- Two of these cross the floor of an oven's sheet-metal cabinet and carry its heated chamber. 2,000 a year.
- Datum: x from the partition at the left, z from the top of the base sheet.
- The base's right-hand upstand has its inner face at x 506.5, and an inside bend radius of 1 where it meets the floor.
- The chamber stands on two runners, 26 wide, centred at x 127 and 393, with their undersides at z 15.
- An M6 screw rises through the middle of each runner. Its pan head is 12 across and 4.6 high, and is driven through a slot in the base below. It needs 1 mm of adjustment to front and rear.
- Load: up to 320 N from each runner on one rail, when loaded shelves are drawn out.
- Dry, warm air.

The rail has to hold the runners 15 above the floor and leave room for screw heads underneath. A top-hat section does both. I fold it from 1.5 mm DC01, 30 across the top and 15 high, with a 12 mm brim on each side to weld to the base.

Taken alone, as a beam resting on its ends, it sees 312 N x 127 mm = 40 N·m at the left runner. With the screw slot taken out of the top, the section modulus is about 420 mm³, so the stress is near 95 MPa, below the sheet's yield of at least 140.

The slots are 7.6 wide and 2 longer across the rail, which gives the screws their adjustment to front and rear. At the right end I cut the brims and the foot of the walls back by 2 mm, up to 3.5 high; otherwise the rail would ride up on the base's bend.

The part in FreeCAD (millimetres):

```python
"""Base rail, drawn along y about its middle: y here is the brief's x less 253.25, and z is the brief's.

AXIS_X and BASE_RAIL_X count from the cabinet's left side, 151 to the left of the brief's datum.
"""

import FreeCAD as App
import Part
from FreeCAD import Vector

SKIN, PLATE, BEND_R = 1, 1.5, 1  # the two steel sheets and their inner bend radius
RELIEF = 1
SLOT_TRAVEL = 2
CLEAR = {3: 3.4, 4: 4.5, 5: 5.5, 6: 6.6, 8: 9}  # clearance holes
WIDTH = 660
HAT_TOP = 30
HAT_BRIM = 12
BASE_RAIL_H = 15
COLUMN_W = 150
DOOR_W = 498
AXIS_X = WIDTH - DOOR_W / 2
LEG_BOLT_X = 133


def bend_edges(shape, *places):
    """The edges along y at these (x, z) places, on both sides of the rail."""
    centres = [Vector(side * x, 0, z) for x, z in places for side in (-1, 1)]
    return [e for e in shape.Edges if any(e.CenterOfMass.isEqual(c, 1e-5) for c in centres)]


def hat(length, height):
    """A top-hat rail along y, with its brims on z = 0."""
    inner, outer = HAT_TOP / 2 - PLATE, HAT_TOP / 2
    brim, under = HAT_TOP / 2 + HAT_BRIM, height - PLATE
    half = [(inner, under), (inner, 0), (brim, 0), (brim, PLATE), (outer, PLATE), (outer, height)]
    outline = half + [(-x, z) for x, z in reversed(half)]
    points = [Vector(x, -length / 2, z) for x, z in outline]
    sheet = Part.Face(Part.makePolygon(points + points[:1])).extrude(Vector(0, length, 0))
    sheet = sheet.makeFillet(BEND_R, bend_edges(sheet, (outer, PLATE), (inner, under)))
    return sheet.makeFillet(BEND_R + PLATE, bend_edges(sheet, (inner, 0), (outer, height)))


def slot(travel, width, depth, top):
    """A slot along x, cut down from top."""
    x, r = travel / 2, width / 2
    a, b = Vector(-x, -r, top), Vector(x, -r, top)
    c, d = Vector(x, r, top), Vector(-x, r, top)
    wire = Part.Wire([
        Part.LineSegment(a, b).toShape(),
        Part.Arc(b, Vector(x + r, 0, top), c).toShape(),
        Part.LineSegment(c, d).toShape(),
        Part.Arc(d, Vector(-x - r, 0, top), a).toShape(),
    ])
    return Part.Face(wire).extrude(Vector(0, 0, -depth))


BASE_RAIL_L = WIDTH - COLUMN_W - 2 * SKIN - PLATE  # welded in between the partition and the base's right upstand
BASE_RAIL_X = COLUMN_W + SKIN + BASE_RAIL_L / 2

rail = hat(BASE_RAIL_L, BASE_RAIL_H)
relief = Part.makeBox(2 * HAT_TOP, 2 * BEND_R, PLATE + BEND_R + RELIEF,
                      Vector(-HAT_TOP, BASE_RAIL_L / 2 - 2 * BEND_R, 0))
rail = rail.cut(relief)  # clears the bend at the base's upstand

# slots, to set the chamber to front or rear
for s in (-1, 1):
    hole = slot(SLOT_TRAVEL, CLEAR[6] + 1, PLATE, BASE_RAIL_H)
    rail = rail.cut(hole.translated(Vector(0, AXIS_X + s * LEG_BOLT_X - BASE_RAIL_X, 0)))

result = rail.removeSplitter()
Part.show(result)
```
